- Sound damping on the inside of a crowded steel side panel, beside an engine and its hot exhaust.
- Panel: a pan 500 wide, 868 high and 21 deep. x from its middle, z from its lower edge.
- Already on the panel or passing through it:
  - heat shield, x = -244 to 170, up to z = 615, but only to z = 485 from x = -15 on, under the outlet's frame;
  - air outlet's frame, x = -12 to 199, z = 501 to 777;
  - hatch opening 130 x 190, centred at (-105, 735), with screws 74 to each side of its centre;
  - socket at (7, 805), with a nut 20 across flats.
- The lining may not lie under the heat shield, and must not burn.
- One for each machine, 200 a year.

Little of this panel is free, so the mat becomes a frame round the fittings. It could be several strips, but a single piece goes on in one move and places itself in the pan's corners.

It is flame-retardant foam, 20 mm thick to fill the pan, laser-cut and glued. On one side a strip 44 mm wide runs the full height beside the outlet frame, 3 mm clear of it. Across the top the band is 71 mm high over the outlet, and 31 mm over socket and hatch. On the other side a leg 60 mm wide comes down beside the hatch, and stops 10 mm above the heat shield.

At the socket the edge keeps 17 mm from the axis, so the nut can be turned. All this covers only about a sixth of the panel, which stays the weaker side for noise.

The model, in CadQuery:

```python
"""Nozzle lining. What is left round heat shield, outlet flange, socket and hatch."""

import cadquery as cq

SKIN = 1.21
T15 = 1.52
T95 = 9.53
T190 = 19.05
RAIL = 38.1
BASE_TOP = 292
TABLE_H = 55
TABLE_Z = BASE_TOP + T190
DECK_Z = TABLE_Z + TABLE_H
RAIL_Z = DECK_Z + T95
RAIL_TOP = RAIL_Z + RAIL
LINING = 20
DOOR_TOP = 1283
NOZZLE_PANEL_Y = 250
HATCH_AT = (105, 1150)
HATCH = (130, 190)
HATCH_SCREW = (74, 70)
HEAT_SHIELD_Z = (425, 1030)
DOOR_Z = RAIL_TOP + T15
FAN_Y, FAN_Z, SCROLL_W = -26, 780, 135
SCROLL_TOP = 374
MOUTH_H = 200
MOUTH_Y, MOUTH_Z = FAN_Y - SCROLL_W / 2, FAN_Z + SCROLL_TOP - MOUTH_H / 2
SOCKET_AT = (-7, 1220)


def block(xs, ys, zs):
    size = [abs(b - a) for a, b in (xs, ys, zs)]
    middle = tuple(sum(span) / 2 for span in (xs, ys, zs))
    return cq.Workplane("XY").box(*size).translate(middle)


HATCH_MID = (-HATCH_AT[0], HATCH_AT[1] - DOOR_Z)


def door_mat(half):
    return block((4 - half, half - 4), (SKIN, SKIN + LINING), (4, DOOR_TOP - DOOR_Z - 4))


through, flange = (0, 2 * LINING), SCROLL_W / 2 + RAIL + 3
result = (
    door_mat(NOZZLE_PANEL_Y)
    .cut(block((-NOZZLE_PANEL_Y, -MOUTH_Y + flange), through, (0, HEAT_SHIELD_Z[1] + 10 - DOOR_Z)))
    .cut(block((-MOUTH_Y - flange - HATCH[0], -MOUTH_Y + flange), through, (0, MOUTH_Z + MOUTH_H / 2 + RAIL + 16 - DOOR_Z)))
    .cut(block((HATCH_MID[0] - HATCH_SCREW[0] - 7, -SOCKET_AT[0] + 17), through, (0, HATCH_MID[1] + HATCH[1] / 2 + 3)))
)
```
